A splash-proof servo has a ring-shaped middle body, closed by a cover at each end. It houses the motor and carries off its heat. x runs along the case from its centre, z up from the ring's lower end.
- Outline 40 x 20 mm, corners R1.5, height 20 mm, flush with the covers.
- Motor: 16 mm across, upright at x = 9.15, z = -4 to 16, entered from below. The gear carrier centres it, and two screws hold it there. It gives off 22 W for seconds, 2.5 W for long.
- A gear carrier, 37.8 x 17.8 mm, rests at z = 16. A 2 mm pin stands at that level at x = 0.45.
- A potentiometer, 9.8 mm across, hangs from the carrier at x = -10.2. Its ears and their seats on the carrier span 16.4 mm in y, and a rib of the carrier reaches x = -18, all below z = 16.
- The lower cover's lip, also 37.8 x 17.8 mm, reaches z = 1.8; a board on a lowered part of it reaches z = 2.0.
- A gasket 0.45 mm wide runs round the carrier and another round the lip, each squeezed to 0.95 mm high. The upper cover stays 0.15 mm clear.
- Four 2 mm screws pass at x = ±17.5, y = ±7.5.
- 100,000 a year.

Heat settles the material. The cradle faces the can over 264° and a height of 13.8 mm, but it is solid out to the case's sides over only 55° on each, about 210 mm² in all. Through 1.85 mm of nylon, the lasting 2.5 W would need about 73 K there; through as much aluminium, about 0.1 K, and less than 1 K more to come round the cradle to the sides. The 22 W are too short for a steady flow: at first they warm the 15 g motor itself, by about 3 K a second.

The motor wants a straight bore, so the ring is cut from an extruded profile, which has no draft. A 16.3 mm cradle, open toward the end wall, leaves 0.15 mm for a soft, heat-conducting filler. Its 1.2 mm wall also gives the pin at x = 0.45 something to stand on. The other walls are 1.7 mm, and 2.4 mm channels clear the screws.

Only the ends are milled. Rebates of 37.9 x 17.9 mm, 4 mm deep above and 2.2 mm below, take carrier and lip with 0.05 mm a side. Wider steps hold the gaskets: 0.95 mm deep below, but 0.8 mm above, where the cover's gap adds the rest. This leaves an outer lip only 0.45 mm thick, which needs care in handling. A cone at the cradle's lower end leads the motor in.

The part in FreeCAD (millimetres):

```python
"""Middle case."""

import math

import FreeCAD as App
import Part
from FreeCAD import Vector

CASE_L, CASE_W, CASE_R = 40, 20, 1.5
LOWER_SEAM, UPPER_SEAM = 7, 27
SLEEVE_H = UPPER_SEAM - LOWER_SEAM
SCREW_X, SCREW_Y = 17.5, 7.5
SCREW_SPOTS = [(sx * SCREW_X, sy * SCREW_Y) for sx in (-1, 1) for sy in (-1, 1)]
SPIGOT_L, SPIGOT_W, SPIGOT_R = 37.8, 17.8, 1.2  # the deck and the bottom cover's lip
SPIGOT_PLAY = 0.1
SEAM_GAP = 0.15  # the top cover stops on the deck alone, and so always clamps it; the gasket closes the seam
GASKET_ROOM = 0.95
PRESSURE_ANGLE = 20
# Gears: module, teeth, shift
MOTOR_PINION, WHEEL_1 = (0.3, 9, 0.5), (0.3, 49, -0.5)
PINION_3, OUTPUT_WHEEL = (0.5, 10, 0.5), (0.5, 31, 0.4)


def involute(angle):
    return math.tan(angle) - angle


def centres(pinion, wheel):
    """The centre distance of two shifted gears, from their working pressure angle."""
    module, pinion_teeth, pinion_shift = pinion
    _, wheel_teeth, wheel_shift = wheel
    count, pressure = pinion_teeth + wheel_teeth, math.radians(PRESSURE_ANGLE)
    working, wanted = pressure, involute(pressure) + 2 * math.tan(pressure) * (pinion_shift + wheel_shift) / count
    for _ in range(6):
        working -= (involute(working) - wanted) / math.tan(working) ** 2
    return round(module * count / 2 * math.cos(pressure) / math.cos(working), 2)


OUTPUT_X = -10.2
CENTRE_X = OUTPUT_X + centres(PINION_3, OUTPUT_WHEEL)
MOTOR_X = CENTRE_X + centres(MOTOR_PINION, WHEEL_1)
LEAD_IN = 0.3
DECK_BOTTOM = -4
SLEEVE_WALL, CRADLE_WALL, CRADLE_BORE, HORN_ANGLE, CHANNEL_D, PROFILE_R = 1.7, 1.2, 16.3, 48, 2.4, 0.4
SEAM_LIP = 0.45
TOP_REBATE, BOTTOM_REBATE = -DECK_BOTTOM, 2.2


def polar(radius, degrees):
    return radius * math.cos(math.radians(degrees)), radius * math.sin(math.radians(degrees))


GASKET_SEAT = (CASE_L - 2 * SEAM_LIP, CASE_W - 2 * SEAM_LIP, CASE_R - SEAM_LIP)
SPIGOT_SEAT = (SPIGOT_L + SPIGOT_PLAY, SPIGOT_W + SPIGOT_PLAY, SPIGOT_R)
TOP_GASKET_STEP = GASKET_ROOM - SEAM_GAP


def rounded_block(length, width, radius, height, z=0):
    """A centred block with rounded upright edges, standing on z."""
    block = Part.makeBox(length, width, height, Vector(-length / 2, -width / 2, z))
    upright = [e for e in block.Edges if e.BoundBox.ZLength > height / 2]
    return block.makeFillet(radius, upright)


def sleeve_body():
    """The extruded section: a motor cradle that opens toward the end wall, and a screw channel in each corner."""
    cradle = CRADLE_BORE / 2 + CRADLE_WALL
    motor = Vector(MOTOR_X, 0, 0)
    inner_l, inner_w = CASE_L - 2 * SLEEVE_WALL, CASE_W - 2 * SLEEVE_WALL
    room = Part.makeBox(inner_l, inner_w, SLEEVE_H, Vector(-inner_l / 2, -inner_w / 2, 0))
    room = room.cut(Part.makeCylinder(cradle, SLEEVE_H, motor))
    bore = Part.makeCylinder(CRADLE_BORE / 2, SLEEVE_H, motor)

    horn_x, horn_y = polar(cradle + 1, HORN_ANGLE)
    mouth = Part.Face(Part.makePolygon([
        motor,
        Vector(MOTOR_X + horn_x, -horn_y, 0),
        Vector(inner_l / 2, -horn_y, 0),
        Vector(inner_l / 2, horn_y, 0),
        Vector(MOTOR_X + horn_x, horn_y, 0),
        motor,
    ])).extrude(Vector(0, 0, SLEEVE_H))

    channels = []
    for x, y in SCREW_SPOTS:
        channel = Part.makeCylinder(CHANNEL_D / 2, SLEEVE_H, Vector(x, y, 0))
        if x > 0:  # keep the cylinder's seam line out of the wall
            channel.rotate(Vector(x, y, 0), Vector(0, 0, 1), 180)
        channels.append(channel)

    voids = room.multiFuse([bore, mouth] + channels)
    body = rounded_block(CASE_L, CASE_W, CASE_R, SLEEVE_H).cut(voids).removeSplitter()
    corners = [e for e in body.Edges
               if e.BoundBox.ZLength > SLEEVE_H / 2
               and abs(e.CenterOfMass.y) > 1
               and -SCREW_X / 2 < e.CenterOfMass.x < SCREW_X - CHANNEL_D / 2]
    return body.makeFillet(PROFILE_R / 2, corners)


sleeve = sleeve_body()
for seat, depth in ((GASKET_SEAT, GASKET_ROOM), (SPIGOT_SEAT, BOTTOM_REBATE)):
    sleeve = sleeve.cut(rounded_block(*seat, depth))
for seat, depth in ((GASKET_SEAT, TOP_GASKET_STEP), (SPIGOT_SEAT, TOP_REBATE)):
    sleeve = sleeve.cut(rounded_block(*seat, depth, SLEEVE_H - depth))
# the motor goes in from below
sleeve = sleeve.cut(Part.makeCone(CRADLE_BORE / 2 + LEAD_IN, CRADLE_BORE / 2 - LEAD_IN, 2 * LEAD_IN,
                                  Vector(MOTOR_X, 0, BOTTOM_REBATE)))

result = sleeve.removeSplitter()
Part.show(result)
```
